A disposable cleaner pen stores 5.2 m of 0.2 mm thread on this reel, which the thread pulls round. Heights y are from the pen's axis; the reel turns about y.

- Axle: 3.4 mm at the carrier's floor, y = 5.45, narrowing 3 degrees a side to its end at y = -5.3.
- A cover plate at y = -5.6 closes the space.
- A curved fence stands 4.7 mm from the reel's axis; used thread runs outside it.
- Brake: a soft arm in the floor presses on the reel's face at y = 5.2. Its nose reaches 0.45 mm beyond that face and is 1.1 mm wide, 2.7 to 3.8 mm from the axis. It should brake the reel lightly, so that no loops form, and stop it from turning back.
- The thread's inner end must hold.

We use 200,000 a year.

Thread laid at 0.2 mm pitch in both directions fills 5,200 x 0.04 = 208 mm³. A groove 5.9 mm wide on a 5 mm hub holds 219 mm³ when wound to 8.5 mm, so the cheeks are 8.8 mm. That clears the fence by 0.3 mm.

Acetal runs freely on the axle and under the brake. The bore follows the axle's taper with 0.1 mm of clearance a side.

Ten slots, 0.45 mm deep, lie in the cheek next to the floor. Each has a ramp on one side and a sheer drop on the other: the arm rides out when the thread pulls, and catches if the reel turns back.

A 4.3 mm stub runs on to y = -5.55, just short of the plate, and keeps the reel at its height. The thread's end passes out through a 0.5 mm eye in the other cheek and is tied round the stub. A plain knot behind the eye is not sure to hold: in 0.2 mm thread it is only some 0.5 to 0.6 mm across, and soft enough to pull through.

The part in CadQuery (millimetres):

```python
"""Supply reel."""

from math import radians, tan
import cadquery as cq

PLAY = 0.2
FLOOR_Y = 5.45
AXLE_D = 3.4
AXLE_TAPER = 3
CATCH = 0.5
BRAKE = (1.1, 0.8, 0.45)
SUPPLY = (8.8, 5, -2.2)
STUB_D, REEL_Y, WINDING_Y, CHEEK, EYE_D, BRAKE_SLOTS = 4.3, 5.2, 3.7, 0.9, 0.5, 10
GEAR_Y = (-5.55, -3.65)


def lean(height, draft):
    return height * tan(radians(draft))


def axle_bore(y):
    """The radius of a bore that runs on the tapered axle at y."""
    return (AXLE_D + PLAY) / 2 - lean(FLOOR_Y - y, AXLE_TAPER)


def reel(cheek_d, hub_d, near, end_y, count, *ramp):
    """Hub and cheeks about Y. Each slot in the far cheek is a sheer drop, from which the ramp's points lead out"""
    hub, rim, stub = hub_d / 2, cheek_d / 2, STUB_D / 2
    spool = (
        cq.Workplane("XY")
        .polyline([
            (axle_bore(REEL_Y), REEL_Y), (rim, REEL_Y), (rim, WINDING_Y + 0.1), (hub, WINDING_Y),
            (hub, near), (rim, near - 0.1), (rim, near - CHEEK),
            (stub, near - CHEEK), (stub - 0.05, end_y), (axle_bore(end_y), end_y),
        ])
        .close()
        .revolve(360, (0, 0, 0), (0, 1, 0))
    )
    slot = (
        cq.Workplane("XY", origin=(-CATCH, REEL_Y, stub + 0.15))
        .polyline([(0, 0), *ramp])
        .close()
        .extrude(rim)
    )
    for k in range(count):
        spool = spool.cut(slot.rotate((0, 0, 0), (0, 1, 0), k * 360 / count))
    return spool


_, hub_d, near = SUPPLY
supply = reel(*SUPPLY, GEAR_Y[0], BRAKE_SLOTS, (0, -BRAKE[2]), (1.3, 0))

# the thread's end passes out through this eye and is tied round the stub
eye = (
    cq.Workplane("XZ", origin=(0, near, 0))
    .center(0, hub_d / 2 + EYE_D)
    .circle(EYE_D / 2)
    .extrude(CHEEK)
)

result = supply.cut(eye)
```
